On each large joint of a robot arm, a ring holds the service cap in its seat and finishes the edge of the housing. The housing's top face, the datum, is 116 mm across, with four M2.5 threads, 4.3 mm deep, on a 104 mm circle at 45°, 135°, 225° and 315°. The cap's crown, 93.4 mm in diameter, rises 4 mm above the datum and should end level with the ring; its rim, 95.6 mm in diameter, ends 0.1 mm below the datum and must be kept from lifting. The cap's seal presses sideways, so the ring carries little more than knocks. People brush against it. Per year, 4,500 are needed.

Little force acts here, so I mould the ring in ABS, coloured right through so that scratches don't show as they would in paint.

Its bore of 94 mm clears the crown by 0.3 mm all round and overlaps the cap's rim by 0.8 mm, which is enough to hold it. Outside it matches the housing's 116 mm, and its height of 4 mm brings it level with the cap. Bore and outside taper by 0.1 and 0.2 mm on diameter so that the ring leaves its mould. The outer top edge is rounded to 1.2 mm, because people touch it.

The four screw heads are sunk in pockets 5.2 mm wide and 1.6 mm deep. Under each head 2.4 mm of plastic remains, so an M2.5 × 6 screw reaches 3.6 mm into the aluminium and doesn't touch the bottom of its thread.

The model, in build123d:

```python
"""Large cap ring."""

import math
from build123d import *

WIPER_GAP = 1.5
CORD, THIN_CORD, SQUEEZED = 1.5, 1, 0.8  # O-ring sections, and the share that their seats leave
CAP_LAP = 1.6
CARRIER = 3
SPACER = 4
MOTOR_HUB = 3
READER_HEIGHT = 7.5
TUBE_COLLAR_H = 1
BUSH = 2.6
PAIR_BORE, BUSH_WALL = 1.7, 1.1  # a bush has one bore for the supply and one for the data pair
CLEAR = {2: 2.4, 2.5: 2.9, 3: 3.4, 4: 4.5, 8: 9}


class JointSize:
    """One size of joint. z runs from the face that the output bolts to toward the cap; x points along the housing's branch."""

    def __init__(self, **sizes):
        vars(self).update(sizes)
        self.step = 360 / self.bolts
        self.wave_z = self.spline_top - 0.5 - self.wave_h
        self.seal_z = self.spline_top + 1
        self.front_z = self.seal_z + self.seal_h + 0.5
        self.stator_z = self.front_z + self.bearing_h + 0.5 + self.winding
        self.rear_z = self.stator_z + self.stack + self.winding + 0.5
        self.case_top = self.rear_z + 1.5
        self.plate_top = self.case_top + self.plate
        self.web_top = self.plate_top + self.web
        self.encoder_z = self.plate_top + self.brake_h + 0.5
        self.carrier_z = self.encoder_z + READER_HEIGHT
        self.ring_seat = self.encoder_z + MOTOR_HUB + 0.5 + TUBE_COLLAR_H
        self.pillar = round(self.carrier_z - self.plate_top)
        self.board_z = self.carrier_z + CARRIER + SPACER
        self.bush_z = self.board_z - 0.2 - BUSH
        self.top = self.length - self.ring_h
        self.cap_seat_d = self.lip_d + CAP_LAP + 2 * SQUEEZED * CORD
        self.wiper_seat_d = self.gear_d + 2 * WIPER_GAP
        self.bore = self.d - 2 * self.wall
        self.tube_bore = self.tube_d - 2
        self.bush_hole, self.tube_bearing_d = self.tube_bore - 0.4, self.tube_d + 6
        self.orings = {"output": (self.brim_d + 2, CORD), "gear": (self.flex_d + 2, THIN_CORD), "cap": (self.lip_d + 1, CORD)}
        self.nose_d, self.track_d, self.tail_d = self.shaft_d - 2, self.shaft_d - 1, self.shaft_d - 0.5
        self.flats, self.end_d = self.shaft_d - 1.8, self.shaft_d - 2.2
        self.reader_r = self.tube_d / 2 + 4
        self.guide_z = self.carrier_z + CARRIER - self.guide_pin
        self.supply_x, self.pair_x = (PAIR_BORE + BUSH_WALL) / 2, -(self.bundle + BUSH_WALL) / 2
        self.motor_angle = self.guide_angle + 270


LARGE = JointSize(
    name="Large", d=116, length=138, branch_z=74, face=64, crotch=(6, 1.5), cap_d=94, ring_h=4, cap_circle=104, cap_m=2.5, cap_screw=6,
    wall=4, skirt_bore=111, throat=84, flange=14, web=6, pilot=4, lip_d=94, lip_h=9,
    gear=25, gear_d=110, gear_h=20, bolt_circle=102, bolts=12, m=4, brim_d=88, flex_d=61, wave_h=10,  # size 25 hat-type gear unit
    spline_d=85, spline_top=34, spline_circle=77, spline_angle=0, case_d=93, plate_d=94, plate=9, screws=(30, 55, 14),
    web_circle=86, web_angles=(20.5, 69.5, 80.5), web_pins=((43, 9.5), (43, 170.5)), torque_pin=12,
    stator_d=70, stack=22, winding=4, rotor_d=40, seat_d=28, shaft_bore=20, tube_d=17, tube_seat=16, tube_bearing=6703, bundle=4,
    bearing=6805, shaft_d=25, inner_ring=28.8, bearing_d=37, bearing_h=7, seal_d=32, seal_h=4,
    brake_d=72, brake_h=14, brake_circle=60, brake_m=3, brake_screw=16, brake_angle=140, reader_angle=180,
    guide_pin=40, guide_r=41.5, guide_angle=50, pillar_circle=82, pillar_angle=40, pillar_flats=6, board_m=3,
    deck=72, deck_r=12.5, notch=(32, 10), lead_slot=6, board_hole=14)


def polar(radius, angle):
    return radius * math.cos(math.radians(angle)), radius * math.sin(math.radians(angle))


def circle(diameter, count, start=0):
    return [polar(diameter / 2, start + 360 * k / count) for k in range(count)]


def level(z, way=1):
    """The face at height z that looks up, or down."""
    return Plane((0, 0, z), (1, 0, 0), (0, 0, way))


def chamfered(profile):
    """Corners (diameter, z) or (diameter, z, chamfer) of a half section, as points (radius, z)."""
    corners = [Vector(p[0] / 2, p[1]) for p in profile]
    points = []
    for k, (p, here) in enumerate(zip(profile, corners)):
        sides = corners[k - 1], corners[(k + 1) % len(corners)]
        points += [here + (side - here).normalized() * p[2] for side in sides] if len(p) > 2 else [here]
    return [(p.X, p.Y) for p in points]


def section(profile):
    with BuildSketch(Plane.XZ) as sketch:
        Polygon(*chamfered(profile), align=None)
    return sketch.sketch


def cap_points(j):
    return circle(j.cap_circle, 4, 45)


def cap_screw_seat(j):
    return j.ring_h - 1.6


j = LARGE

with BuildPart() as ring:
    revolve(section([(j.cap_d, 0), (j.d, 0), (j.d - 0.2, j.ring_h), (j.cap_d + 0.1, j.ring_h)]), Axis.Z)
    fillet(ring.edges().filter_by(GeomType.CIRCLE).group_by(Axis.Z)[-1].sort_by(SortBy.RADIUS)[-1], 1.2)
    with Locations(level(j.ring_h)), Locations(*cap_points(j)):
        CounterBoreHole(CLEAR[j.cap_m] / 2, j.cap_m + 0.1, j.ring_h - cap_screw_seat(j))

result = ring.part
```
